- A ring that holds a motor's magnets from outside and closes their magnetic circuit.
- Heights from the motor's mounting face. Thirty magnets, 8.6 mm wide, stand from 11 to 23 mm; their curved backs lie on radius 56.0 mm and alternate in polarity. Each sends about 0.9 T through its face.
- Aluminium cap above: a spigot of 112.18 mm diameter from 21.5 to 25.5 mm, cut up to 23 mm by a gap 8.8 mm wide for each magnet, then a shoulder that runs out to 115.6 mm diameter.
- Fixed rim below, its top at 10 mm. The rotor can sink 0.3 mm.
- Torque 6 N m, 4,000 rpm.
- Rain and dust; weight counts.
- 1,500 a year.

Half of each magnet's flux turns sideways through this ring to reach the next one, so it must be magnetic steel, and its wall follows from the flux. With 1.75 mm of wall and 14.5 mm of length, 0.9 T × 4.3 × 12 / (1.75 × 14.5) gives 1.8 T. That is close to saturation in S355. A thinner ring would lose torque and a thicker one would add weight at the largest radius.

The bore is 112.1 mm. It leaves 0.05 mm for glue behind the magnets and 0.08 mm of press on the cap's spigot, where the ring is also bonded.

It covers the magnets' full length and stops at 11 mm, 1 mm above the fixed rim, so there is still room if the rotor sinks.

I turn it from tube, which wastes far less than bar. Bore, outside and seating face are cut in one chucking for balance. The steel would rust, so it is coated.

The part in FreeCAD (millimetres):

```python
"""Flux ring."""

import FreeCAD as App
import Part
from FreeCAD import Vector

EDGE = 0.3  # broken edges and lead-ins
GLUE = 0.05  # bond line
STATOR_R = 53.3
AIR_GAP = 0.5
MAGNET_T = 2.2
MAGNET_Z = 11
MAGNET_X = STATOR_R + AIR_GAP
RING_BORE_R = MAGNET_X + MAGNET_T + GLUE
ROTOR_R, RING_TOP = 57.8, 25.5

# The turned section, with its broken corners, as (r, z)
section = [
    (RING_BORE_R, MAGNET_Z),
    (ROTOR_R - EDGE, MAGNET_Z),
    (ROTOR_R, MAGNET_Z + EDGE),
    (ROTOR_R, RING_TOP - EDGE),
    (ROTOR_R - EDGE, RING_TOP),
    (RING_BORE_R + EDGE, RING_TOP),
    (RING_BORE_R, RING_TOP - EDGE),
]
points = [Vector(r, 0, z) for r, z in section]
profile = Part.Face(Part.makePolygon(points + points[:1]))
ring = profile.revolve(Vector(0, 0, 0), Vector(0, 0, 1), 360)

result = ring
Part.show(result)
```
